Design the hard body of a paint roller's grip, 300,000 a year, for wet hands and daily rinsing. Lengths run rearwards along the grip's axis from a point 105 mm from the roller's axis. An 8 mm steel rod lies on this axis, straight from -31 mm; inside the grip it flattens from 19 mm on, to 15.7 × 3.2 mm between 29 and 42 mm, where it ends. The flat's width is square to the roller's axis. The body must hold the rod against 200 N of pull and 3 N m of twist. A soft skin 1.5 mm thick is moulded over it later, flush, from 32 to 80 mm on the flanks and from 3 to 105 mm on the thumb and finger sides. On the thumb side it leaves a window of 30 × 8 mm, centred at 62.5 mm, for a raised name panel on the body. From the rear comes a pole with a cone of 19 mm at its root and 17.7 mm at its tip, 60 mm long, and an 8 mm sprung button 19 mm from the root. The tool also hangs on a 6 mm nail, or on bucket rims up to 6 mm thick.

I injection mould the body in PP round the rod, so the flat is locked in without a fastener. Its wings bear with about 8 MPa at 200 N, and PP yields near 30 MPa.

The barrel is 29 mm across and the neck about 21 mm. In front, a thumb guard stands nearly 5 mm above the neck, and a hook on the other side reaches forward to about -25 mm. The gap from hook to rod narrows from about 9 to 4 mm, so a 6 mm rim wedges well inside.

The socket is 64.5 mm deep with the pole's taper and 0.3 mm of play on diameter, and leaves at least 2 mm of wall under the skin. One cross hole, 8.5 mm at the outside, takes button and nail. The taper is so slim that the play is needed: a socket of the pole's own size, moulded only 0.1 mm tight, stops the cone nearly 5 mm short, and the button misses the hole.

Two pockets beside the flat and four slots in the neck thin the solid front; the skin fills the slots and is keyed by them. The mould parts in the frame's plane with the hole along its pull. Slides form the gap behind the hook and close on the rod.

The model, in CadQuery:

```python
"""Grip body. Moulded round the wire's shank."""

import cadquery as cq
from math import cos, pi, sin, sqrt

WIRE_D = 8
SHANK_IN = 42
FLAT_L, FLAT_W, FLAT_T, FLAT_RUN = 13, 15.7, 3.2, 9.6  # the shank's end, hammered flat to key it in the grip
BARREL = [(32, 14.4), (39, 14.6), (46, 14.6), (53, 14.6), (60, 14.5), (67, 14.4), (74, 14.3), (81, 14.2), (88, 14.1),
          (95, 13.9), (101, 13.6), (106, 13), (110, 12)]  # z, radius
GRIP_ROWS = [  # z, half width at the guard's side and at the hook's, height to each, fullness (2 is round)
    (-27, 11, 12, 15, 16.5, 4.2), (-21, 14, 15.5, 15, 16.5, 4.2), (-16, 15, 14, 15.5, 15.7, 4.2), (-10, 15.5, 12.2, 15.5, 14.8, 4.2),
    (-5, 17, 10.8, 15.5, 14.4, 4.3), (0, 14.5, 10, 13.5, 13.5, 4), (5, 11.5, 10, 11.5, 11.3, 3.2),
    (11, 10.2, 10.2, 10.7, 10.7, 3), (18, 11, 11, 11, 11, 3), (25, 13, 13, 13, 13, 2.4),
    *[(z, r, r, r, r, 2) for z, r in BARREL]]
GRIP_END, END_R, END_EDGE_R, EDGE_R = 109, 20, 2, 0.8
JAW = [(-40, -3), (-19, -2), (-10, -10), (-9, 2), (8.3, 2), (13.5, -28), (19, -20), (40, -21)]  # y, z: the gap between guard and hook
JAW_R = 1.8
SKIN = 1.5
SKIN_FRONT = [(0, 32), (5.2, 30), (7.8, 25), (8, 18), (8.3, 12), (9.1, 7.5), (10.5, 4), (13, 2), (17, 1)]  # y, z: the skin's edges, from the side
SKIN_REAR = [(0, 80), (3.7, 83), (6.3, 88.5), (8.3, 95.5), (9.6, 101), (12, 104.5), (17, 106)]
TONGUE_R, TONGUE_Z = 9, 12  # the skin's round end under the thumb
PANEL_L, PANEL_W, PANEL_Z, PANEL_R = 30, 8, 62.5, 15.1
HOLE_D, HOLE_RIM, HOLE_Z = 8.5, 0.8, 90
SOCKET_D, SOCKET_END_D, SOCKET_Z = 19.3, 17.9, SHANK_IN + 2.5  # cone of a push-in extension pole, with 0.3 mm of play on diameter
POCKET_R, POCKET_X, POCKET_Z = 8.6, 4, 26  # they core out the grip on both sides of the wire's flat
KEY_L, KEY_W, KEY_X, KEY_Y, KEY_Z = 17, 1.6, 6.4, 2.5, 15.5  # four slots core out the neck, and the skin keys into them


def wire_in_grip():
    flat_z = SHANK_IN - FLAT_L
    root = cq.Sketch().rect(WIRE_D - 0.05, WIRE_D - 0.05).vertices().fillet(WIRE_D / 2 - 0.05)
    flat = cq.Sketch().rect(FLAT_T, FLAT_W).vertices().fillet(0.1)
    shank = cq.Workplane("XY").circle(WIRE_D / 2).extrude(flat_z - FLAT_RUN)
    run = (
        cq.Workplane("XY", origin=(0, 0, flat_z - FLAT_RUN))
        .placeSketch(root, flat.moved(cq.Location((0, 0, FLAT_RUN))))
        .loft(ruled=True)
    )
    end = cq.Workplane("XY", origin=(0, 0, flat_z)).placeSketch(flat).extrude(FLAT_L)
    return shank.union(run).union(end)


def grip_form(inset=0):
    """The grip's flowing outside, or the same so far beneath it."""
    sections = []
    for z, guard_w, hook_w, guard_h, hook_h, n in GRIP_ROWS:
        points = []
        for k in range(24):
            c, s = cos(k * pi / 12), sin(k * pi / 12)
            u, v = (t / (abs(c) ** n + abs(s) ** n) ** (1 / n) for t in (c, s))
            half_w = (hook_w + guard_w + v * (hook_w - guard_w)) / 2 - inset
            points.append(cq.Vector(u * half_w, (hook_h - guard_h + v * (hook_h + guard_h - 2 * inset)) / 2, z))
        edge = cq.Edge.makeSpline(points, periodic=True, parameters=list(range(25)))
        sections.append(cq.Wire.assembleEdges([edge]))
    return cq.Workplane(obj=cq.Solid.makeLoft(sections))


def jaw_gap():
    """What is cut from the grip's front to leave the thumb guard and the bucket hook."""
    side = (
        cq.Sketch()
        .polygon([*JAW, (JAW[-1][0], -60), (JAW[0][0], -60), JAW[0]])
        .vertices("not(<X or >X)")
        .fillet(JAW_R)
    )
    return cq.Workplane("YZ").placeSketch(side).extrude(END_R, both=True, taper=-0.6)


def mirrored(half):
    """A line of (across, z) that starts in the middle, and the same on the other side."""
    return [(-across, z) for across, z in half[:0:-1]] + half


def panel_outline():
    return cq.Workplane("XZ", origin=(0, 0, PANEL_Z)).slot2D(PANEL_L, PANEL_W, 90)


def skin_keys():
    return (
        cq.Workplane("XZ")
        .workplane(offset=KEY_Y)
        .pushPoints([(KEY_X, KEY_Z), (-KEY_X, KEY_Z)])
        .slot2D(KEY_L, KEY_W, 90)
        .extrude(10, taper=-1)
        .mirror("XZ", union=True)
    )


def skin_room():
    """Where the soft skin lies: all round the grip, but for the name panel and the hole's rim."""
    front, rear = mirrored(SKIN_FRONT), mirrored(SKIN_REAR)
    side = (
        cq.Sketch()
        .spline(front)
        .spline(rear)
        .segment(front[0], rear[0])
        .segment(front[-1], rear[-1])
        .assemble()
    )
    tongue = (
        cq.Workplane("XZ", origin=(0, 0, TONGUE_Z))
        .moveTo(-TONGUE_R, 0)
        .threePointArc((0, -TONGUE_R), (TONGUE_R, 0))
        .lineTo(END_R, 0)
        .lineTo(END_R, GRIP_END)
        .lineTo(-END_R, GRIP_END)
        .lineTo(-END_R, 0)
        .close()
        .extrude(END_R, both=True)
    )
    rim = cq.Workplane("XZ", origin=(0, 0, HOLE_Z)).circle(HOLE_D / 2 + HOLE_RIM).extrude(20, both=True)
    return (
        cq.Workplane("YZ")
        .placeSketch(side)
        .extrude(END_R, both=True)
        .intersect(tongue)
        .cut(panel_outline().extrude(20))
        .cut(rim)
        .cut(grip_form(SKIN))
        .union(skin_keys())
    )


def name_panel():
    return panel_outline().extrude(20).intersect(cq.Workplane("XY").circle(PANEL_R).extrude(GRIP_END))


def pole_socket():
    """Takes the cone of a push-in pole, whose clip latches in the hanging hole"""
    cone = cq.Solid.makeCone(SOCKET_END_D / 2, SOCKET_D / 2, GRIP_END - SOCKET_Z, cq.Vector(0, 0, SOCKET_Z))
    corner_y = sqrt(POCKET_R**2 - POCKET_X**2)
    pocket = (
        cq.Sketch()
        .segment((POCKET_X, corner_y), (POCKET_X, -corner_y))
        .arc((POCKET_X, -corner_y), (POCKET_R, 0), (POCKET_X, corner_y))
        .assemble()
        .vertices()
        .fillet(1)
    )
    pockets = (
        cq.Workplane("XY", origin=(0, 0, SOCKET_Z))
        .placeSketch(pocket)
        .extrude(POCKET_Z - SOCKET_Z, taper=1)
        .mirror("YZ", union=True)
    )
    return cq.Workplane(obj=cone).union(pockets)


def hanging_hole():
    cone = cq.Solid.makeCone(
        HOLE_D / 2 - 0.25, HOLE_D / 2 + 0.1, END_R, cq.Vector(0, 0, HOLE_Z), cq.Vector(0, -1, 0)
    )
    return cq.Workplane(obj=cone).mirror("XZ", union=True)


def grip_outside():
    """Body and skin together, before they are hollowed."""
    ends = cq.Workplane("XZ").slot2D(2 * GRIP_END, 2 * END_R, 90).extrude(END_R, both=True)
    grip = grip_form().cut(jaw_gap()).intersect(ends)
    for low, high, radius in ((-GRIP_END, TONGUE_Z, EDGE_R), (HOLE_Z, GRIP_END + 1, END_EDGE_R)):
        side = max(grip.faces().vals(), key=lambda face: face.Area())
        edges = [edge for edge in side.Edges() if low <= edge.Center().z <= high]
        grip = grip.newObject(edges).fillet(radius)
    return grip


def grip_shot():
    """The room in the body's mould, which melt and shank share."""
    return (
        grip_outside()
        .cut(skin_room())
        .union(name_panel())
        .cut(pole_socket())
        .cut(hanging_hole())
    )


result = grip_shot().cut(wire_in_grip())
```
